Between the metal seat of a mixer tap and its fixed ceramic disc, hot, cold and mixed water must stay apart at up to 10 bar and 70 °C. The seat's face is z = 0 and the disc's underside is at 4 mm. The two inlets are 6 mm holes at x -4.5, y ±7 mm; the outlet is an 8 mm hole at x 5, y 0, holding a loose 7.9 mm flow regulator that must not rise. A plastic plate surrounds the seal. Its openings have radii of 5.0 mm at the inlets and 6.0 mm at the outlet, widening above a ledge at z = 1.4 mm to 5.7 and 6.7 mm. Grooves from the outlet to each inlet are 4.2 mm wide, and 8.4 mm above the ledge. The seal must also push the discs together, and stay in the plate when the valve is lifted out. 60,000 a year.

EPDM suits hot drinking water, and a pressed moulding can join all three rings, so the assembler lays in one piece instead of three. Webs 3 mm wide link the outlet ring to each inlet ring.

The free height is 5 mm. Shut into 4 mm, it is squeezed 20%, which seals both faces and loads the discs.

The inlet rings have 6 mm bores and 1.8 mm walls. The outlet's bore is only 7 mm, so its edge overlaps the 7.9 mm regulator and keeps it down.

A bead round the outline stands out 0.7 mm. At the rings it overlaps the plate's ledge by 0.5 mm, and so holds the seal in the plate. The bead is 1.6 mm high in a 2.6 mm space, so it is never squeezed itself.

The part in CadQuery (millimetres):

```python
"""Port seal."""

import math

import cadquery as cq

INLET_X, INLET_Y, INLET_D, OUTLET_X, OUTLET_D = -4.5, 7, 6, 5, 8
SEAL_H, SEAL_WALL, SEAL_WEB, BEAD, BEAD_Z, BEAD_H = 5, 1.8, 3, 0.7, 2.3, 1.6  # free height; the bead keeps the seal in the plate
INLETS = [(INLET_X, INLET_Y), (INLET_X, -INLET_Y)]


def seal_body(z, height, wider=0):
    """Three rings, joined by webs from the inlets to the outlet."""
    body = (
        cq.Workplane("XY", origin=(0, 0, z))
        .pushPoints(INLETS)
        .circle(INLET_D / 2 + SEAL_WALL + wider)
        .extrude(height)
        .moveTo(OUTLET_X, 0)
        .circle(OUTLET_D / 2 + SEAL_WALL + wider)
        .extrude(height)
    )
    web = SEAL_WEB + 6 * wider
    for x, y in INLETS:
        length = math.hypot(OUTLET_X - x, y)
        angle = math.degrees(math.atan2(-y, OUTLET_X - x))
        body = body.union(
            cq.Workplane("XY", origin=((x + OUTLET_X) / 2, y / 2, z))
            .slot2D(length + web, web, angle)
            .extrude(height)
        )
    return body


seal = seal_body(0, SEAL_H).union(seal_body(BEAD_Z, BEAD_H, BEAD))
seal = seal.cut(cq.Workplane("XY").pushPoints(INLETS).circle(INLET_D / 2).extrude(SEAL_H))
# this ring also keeps the regulator down
seal = seal.cut(cq.Workplane("XY").moveTo(OUTLET_X, 0).circle(OUTLET_D / 2 - 0.5).extrude(SEAL_H))

result = seal
```
